Ceramic blocks in a surge arrester have thin metallised faces, 42 mm across with a 0.5 mm chamfer at the edge. Something must lie between each of these faces and the turned or blanked aluminium next to it, to spread contact over the whole face.

- Force: 7.4 kN, held for 20 years.
- Current: surges of 10 kA.
- Alignment: the column is stacked in a vee jig against 42 mm parts, then enclosed in a sleeve of 42 mm bore.
- Height: no more than 1 mm each, as six are used in every column.
- The brittle ceramic must not meet any hard or raised point.
- Quantity: 120,000 a year, so each must cost very little.

The ceramic needs a neighbour that gives way before it does. Soft 1050 aluminium yields at the high spots of a turned face, and it conducts well.

The block's face is 41 mm across inside its chamfer, 1,320 mm². The clamp force presses on it at 5.6 MPa, and 10 kA cross it at 7.6 A/mm².

A plain disc is enough. It has the column's full 42 mm diameter, so the vee jig centres it with the blocks and no edge of the ceramic is left uncovered. At 0.5 mm thick, six of them use only 3 mm of the column's height.

At this volume the discs are blanked from strip. Blanking leaves a burr at the rim. There it stands over the block's chamfer, 0.5 mm outside the face, and does not press on the ceramic, but it could cut the sleeve or break off as a sliver beside the block, so the discs are tumbled afterwards.

CAD program (FreeCAD, mm):

```python
"""Contact disc."""

import FreeCAD as App
import Part
from FreeCAD import Vector

COLUMN_D = 42
DISC_T = 0.5

result = Part.makeCylinder(COLUMN_D / 2, DISC_T)
Part.show(result)
```
